The end panels of a delivery robot are each screwed to two tall brackets that stand on the chassis plate. A panel's 12 mm boss bears on the bracket's outer face, 194 mm above the plate, with an M4 screw on its axis. A person leaning on the panel can put 100 N on one bracket, inward or outward.

The plate is 5 mm thick and has two 5.5 mm holes for screws from below, 8 and 28 mm inward of that outer face. At the tail a square cross bar runs behind the bracket: its near face is 20.5 mm inward of the outer face, and its underside 35 mm above the plate. One design should serve both ends. That makes 120 a year, for indoor use.

A push at 194 mm is mostly a bending load, so the metal should stand edgewise to it. I mill the bracket from 10 mm aluminium plate, with its depth in line with the push.

The cross bar allows less than 20.5 mm of depth, and I take 18 mm. Just above the foot, 100 N × 166 mm on a 10 × 18 mm section gives 31 MPa. A bent steel strip of 20 × 4 mm, flat to the push, would see about 310 MPa there and yield.

Below the bar there is room, so the foot runs 36 mm inward, sloping from 28 to 18 mm high. It covers both plate holes, and the farther screw takes about 640 N when the bracket tries to tip. The foot has two M5 threads, 11 mm deep. The M4 thread for the panel is 12 mm deep, with 10 mm of metal above its axis.

The model, in FreeCAD:

```python
"""Tall bracket. Stands edgewise to a push on the panel.
Drawn lying on its side: y is the height above the chassis plate, x = 0 the outer face, and the foot runs toward -x."""

import FreeCAD as App
import Part
from FreeCAD import Vector
import math

NOSE_SCREW = (351.5, 138, 449)
CORE = {2: 1.6, 2.5: 2.05, 3: 2.5, 4: 3.3, 5: 4.2, 6: 5, 8: 6.8}
CHASSIS_Z = 250
CHASSIS_T = 5
CHASSIS_TOP = CHASSIS_Z + CHASSIS_T
BRACKET_FOOT = 36
TALL_BRACKET_T = 10
TALL_BRACKET_DEPTH = 18
TALL_BRACKET_HOLES = [(-8, 0), (-28, 0)]


def outline(points, radii, z=0):
    """A polygon with a radius at each corner, as a face."""
    corners = [Vector(x, y, z) for x, y in points]
    arcs = []
    for k, (at, r) in enumerate(zip(corners, radii)):
        a = (corners[k - 1] - at).normalize()
        b = (corners[(k + 1) % len(corners)] - at).normalize()
        half = a.getAngle(b) / 2
        reach = r / math.tan(half)
        middle = at + (a + b).normalize() * (r / math.sin(half) - r)
        arcs.append((at + a * reach, middle, at + b * reach))
    edges = []
    for k, (start, middle, end) in enumerate(arcs):
        edges.append(Part.Arc(start, middle, end).toShape())
        edges.append(Part.LineSegment(end, arcs[(k + 1) % len(arcs)][0]).toShape())
    return Part.Face(Part.Wire(edges))


def drilled(part, places, direction, d, depth, core):
    """Blind tapped holes with the drill's point, drilled three pitches deeper than the thread."""
    end = depth + 3 * (d - core)
    for at in places:
        thread = Part.makeCylinder(d / 2, depth + 0.5, at - direction * 0.5, direction)
        drill = Part.makeCylinder(core / 2, end, at, direction)
        point = Part.makeCone(core / 2, 0, 0.3 * core, at + direction * end, direction)
        part = part.cut(thread.multiFuse([drill, point]).removeSplitter())
    return part


height, depth = NOSE_SCREW[2] - CHASSIS_TOP, TALL_BRACKET_DEPTH
profile = outline([(0, 0), (0, height + 10), (-depth, height + 10), (-depth, 28), (-BRACKET_FOOT, 18), (-BRACKET_FOOT, 0)], [1, 3, 3, 10, 5, 1], z=-TALL_BRACKET_T / 2)
bracket = profile.extrude(Vector(0, 0, TALL_BRACKET_T))
bracket = drilled(bracket, [Vector(x, 0, 0) for x, _ in TALL_BRACKET_HOLES], Vector(0, 1, 0), 5, 11, CORE[5])
bracket = drilled(bracket, [Vector(0, height, 0)], Vector(-1, 0, 0), 4, 12, CORE[4])

result = bracket
Part.show(result)
```
